Along each side of an electrics bay, something has to carry the rim on which the bay's lid seals. Please design that side piece. Forty a year.

Datum is the inner face of the hull's side plate, 444 mm from the centre line, with the deck's height as top face. An upstand 3 mm thick will be welded on, flush with your free edge. Measured from that edge, four 12 mm screw bosses stand 15.5 mm in, and the lid's lip comes down 27.5 mm in. Water must drain outside the lip.

At both ends you meet cross pieces that already contain the opening's rounded corners. The straight length between them is 809 mm. A control tray 660 mm wide, with its cables, must pass through, so keep the opening at least 750 mm wide. The load is small: a 4 kg lid and the squeeze of its sponge gasket. It stands in rain.

This is a plain strip, laser-cut from 2 mm S235 and welded to the side plate, the cross pieces and the upstand. The upstand will stiffen its free edge, so the strip needs no fold of its own.

The width is the one real choice. The lid's lip stands 27.5 mm from the free edge, and I want a channel outside it where water and chaff can leave. At 50 mm wide, 22.5 mm remains between lip and side plate. The opening is then 2 × (444 − 50) = 788 mm, which passes the 660 mm tray with 64 mm to spare at each side.

The strip is 809 mm long with square ends, because the rounded corners belong to the cross pieces. It has no holes: the bosses are welded on top, so no screw pierces the seal.

The model, in CadQuery:

```python
"""Lid ledge.

The origin lies in the middle of the underside, and y runs along the strip. The deck's height is z = 2;
the side plate's inner face is x = 25 for one side of the bay, and x = -25 for the other.
"""

from math import sqrt
import cadquery as cq

TAIL_Y = 2780
HULL_LAND = 5
LEDGE_W = 50
LEDGE_T = 2
COAMING_T = 3
COAMING_R = 15
BEAM_W = 60
BEAM_R = 5
FRONT_FOOT_Y = 1820
LEDGE_Y = (FRONT_FOOT_Y + BEAM_W / 2 - BEAM_R + sqrt(LEDGE_T * (2 * BEAM_R - LEDGE_T)), TAIL_Y + HULL_LAND)  # ends of the whole frame, cross pieces included: at the round-cornered box beam before the bay, and at the hull's tail
BAY_L = LEDGE_Y[1] - LEDGE_Y[0] - 2 * LEDGE_W

ledge = cq.Workplane("XY").box(
    LEDGE_W, BAY_L - 2 * COAMING_R + COAMING_T, LEDGE_T, centered=(True, True, False)
)

result = ledge
```
